Forty times a year we weld a hollow steel stand, 330 x 60 mm in plan, to the 15 mm deck of a welding positioner, and this part joins the two. The stand's lower edges end 15 mm above the deck, and the deck's free edge runs parallel to the stand, 45 mm from its middle, and the deck's end runs square to it, 175 mm from the middle. A bearing 600 mm above the deck brings down up to 1.9 kN of weight, plus up to 760 N from the tilt gearing in any direction square to the bearing's axis. The stand never has to come off again.

The side force makes 760 N x 0.6 m = 456 N m at the deck, which a weld all round carries easily.

A plain S235 plate, 340 x 70 x 15 mm, fills the gap. It stands out 5 mm beyond the stand on every side, a ledge for the stand's own fillet weld. On the deck's free side it ends 35 mm from the middle, which leaves 10 mm of deck for the second weld. At the deck's end it leaves 5 mm, as much as the ledge gives the stand's weld.

There are no holes, as the stand stays put. The plate is laser-cut to size and painted with the weldment.

CAD program (build123d, mm):

```python
"""Stand foot, welded to the deck. Its underside lies on z = 0."""

from build123d import *

STAND_W = 330
STAND_T = 60
STAND_FOOT_T = 15
STAND_FOOT_OUT = 5


def block(x0, x1, y0, y1, z0, z1, mode=Mode.ADD):
    with Locations((x0, y0, z0)):
        Box(x1 - x0, y1 - y0, z1 - z0, align=Align.MIN, mode=mode)


def slab(length, width, z0, z1, mode=Mode.ADD):
    block(-length / 2, length / 2, -width / 2, width / 2, z0, z1, mode)


with BuildPart() as foot:
    slab(STAND_W + 2 * STAND_FOOT_OUT, STAND_T + 2 * STAND_FOOT_OUT, 0, STAND_FOOT_T)

result = foot.part
```
